Each of 3,000 laboratory instruments a year needs its own serial number on the back, readable for the instrument's whole life.
- Place: a convex cylindrical surface of 79 mm radius on a black plastic housing. The cylinder's axis is nearly upright.
- Room: 29 mm measured round the curve, between two edges of the housing. The height is not limited by anything nearby.
- It is stuck on by hand and must lie flat on the curve without lifting.
- It gets wiped with water, ethanol and dilute bleach, indoors at 15 to 35 °C.
- Nothing loads it except the wiping cloth.

The label has to stay down on a curve and survive wiping with ethanol and bleach. Paper would soak, so I use white PET, 0.2 mm thick with its adhesive, cut with a steel-rule die.

PET alone doesn't keep a number readable: ethanol wipes off wax print and many inks. So each label gets its own number before it is stuck on, by thermal transfer with a full-resin ribbon that is rated on PET for alcohol and dilute bleach.

A cylinder unrolls flat, so a plain rectangle fits it without creases. Bending it to 79 mm radius strains its surface by only 0.1/79 = 0.13%, so it has little tendency to spring off.

It covers 18° of the curve, which is 79 x 0.314 = 24.8 mm. That leaves about 4 mm of the 29 mm band for placing it by hand. It is 17 mm high. The corners have a 1.5 mm radius, because a sharp corner is where a cloth starts to peel a label.

CAD program (CadQuery, mm):

```python
"""Serial label, bent as it sits on the housing. Its height runs along y, z points out of the housing, and the origin is the middle of its back."""

import math

import cadquery as cq

BULGE_R = 79
LABEL, LABEL_T = (36, 97, 1.5), 0.2
STICKER_H = (37, 17)
STICKER_ARC = 18
height = STICKER_H[1]  # each label's own number is printed on the outer face, with a full-resin ribbon

outer_r = BULGE_R + LABEL_T
half_arc = math.radians(STICKER_ARC / 2)
sin_a, cos_a = math.sin(half_arc), math.cos(half_arc)

label = (
    cq.Workplane("XZ", origin=(0, 0, -BULGE_R))
    .moveTo(-BULGE_R * sin_a, BULGE_R * cos_a)
    .threePointArc((0, BULGE_R), (BULGE_R * sin_a, BULGE_R * cos_a))
    .lineTo(outer_r * sin_a, outer_r * cos_a)
    .threePointArc((0, outer_r), (-outer_r * sin_a, outer_r * cos_a))
    .close()
    .extrude(height / 2, both=True)
    .edges("%LINE and (not |Y)")
    .fillet(LABEL[2])
)

result = label
```
